In a small servo this wheel takes the drive from the motor and slows it 5.67 times. The motor's pinion has 9 teeth of module 0.3, shifted out by 0.45, and stands 9.0 mm from the wheel's axis; the wheel is fixed to a hardened pinion whose stub teeth measure 3.23 mm across and which turns on a fixed pin, and it has 1.3 mm of height between the thrust face below and the next wheel above, inside a housing 16.7 mm wide. It runs at up to 2,400 rpm, reverses constantly, carries 0.046 N m at stall in grease, and is needed 200,000 times a year.

The load is light: 0.046 N m at a pitch radius of 7.65 mm is 6 N. Speed and reversals matter more, so the wheel should be light. In aluminium 7075-T6 it weighs about 0.5 g, a third of what brass would.

The ratio gives 51 teeth. They are shifted in by 0.45, as much as the pinion is shifted out, which keeps the centres at 9.0 mm. The wheel is then 15.6 mm across and clears the housing by about 0.5 mm a side.

It is 1.0 mm thick, which leaves 0.3 mm to the wheel above. The 3.2 mm bore is 0.03 mm tight on the stub teeth, which bite into the softer aluminium and carry the torque without a key. A 0.15 mm lead-in starts the press. Turned from bar, reamed and hobbed, it then needs only deburring and a wash, so that no sliver gets into the grease or the teeth.

The model, in CadQuery:

```python
"""First wheel."""

import math
import cadquery as cq

LEAD_IN = 0.15
PRESSURE_ANGLE = 20
# module, teeth, shift, topped, backlash: shift and topped in modules; backlash is this gear's share of the mesh's
WHEEL_1 = (0.3, 51, -0.45, 0, 0.02)
WHEEL_1_H = 1.0
SEAT_1 = 3.2


def tip_r(gear):
    module, teeth, shift, topped, _ = gear
    return module * (teeth / 2 + 1 + shift - topped)


def polar(r, angle):
    return r * math.cos(angle), r * math.sin(angle)


def toothed(gear):
    """The outline of an involute gear, with a tooth on +X."""
    module, teeth, shift, _, backlash = gear
    alpha, pitch, tip = math.radians(PRESSURE_ANGLE), module * teeth / 2, tip_r(gear)
    base, root = pitch * math.cos(alpha), pitch + module * (shift - 1.25)
    thick = module * (math.pi / 2 + 2 * shift * math.tan(alpha)) - backlash
    involute = lambda a: math.tan(a) - a
    half = lambda r: thick / (2 * pitch) + involute(alpha) - involute(math.acos(min(base / r, 1)))
    foot, step = max(base, root), 2 * math.pi / teeth
    flank = [foot + share * (tip - foot) for share in (0, 0.15, 0.4, 0.7, 1)]
    outline = cq.Workplane("XY")
    for k in range(teeth):
        rise = [polar(r, k * step - half(r)) for r in flank]
        fall = [polar(r, k * step + half(r)) for r in reversed(flank)]
        start = polar(root, k * step - half(root))
        outline = outline.lineTo(*start) if k else outline.moveTo(*start)
        if root < foot:
            outline = outline.lineTo(*rise[0])
        outline = (
            outline.threePointArc(rise[1], rise[2])
            .threePointArc(rise[3], rise[4])
            .lineTo(*fall[0])
            .threePointArc(fall[1], fall[2])
            .threePointArc(fall[3], fall[4])
        )
        if root < foot:
            outline = outline.lineTo(*polar(root, k * step + half(root)))
    return outline.close()


gear = WHEEL_1
height = WHEEL_1_H
seat = SEAT_1
lead_in = LEAD_IN

result = (
    toothed(gear)
    .extrude(height)
    .faces(">Z")
    .workplane(origin=(0, 0, height))
    .cskHole(seat, seat + 2 * lead_in, 90)
)
```
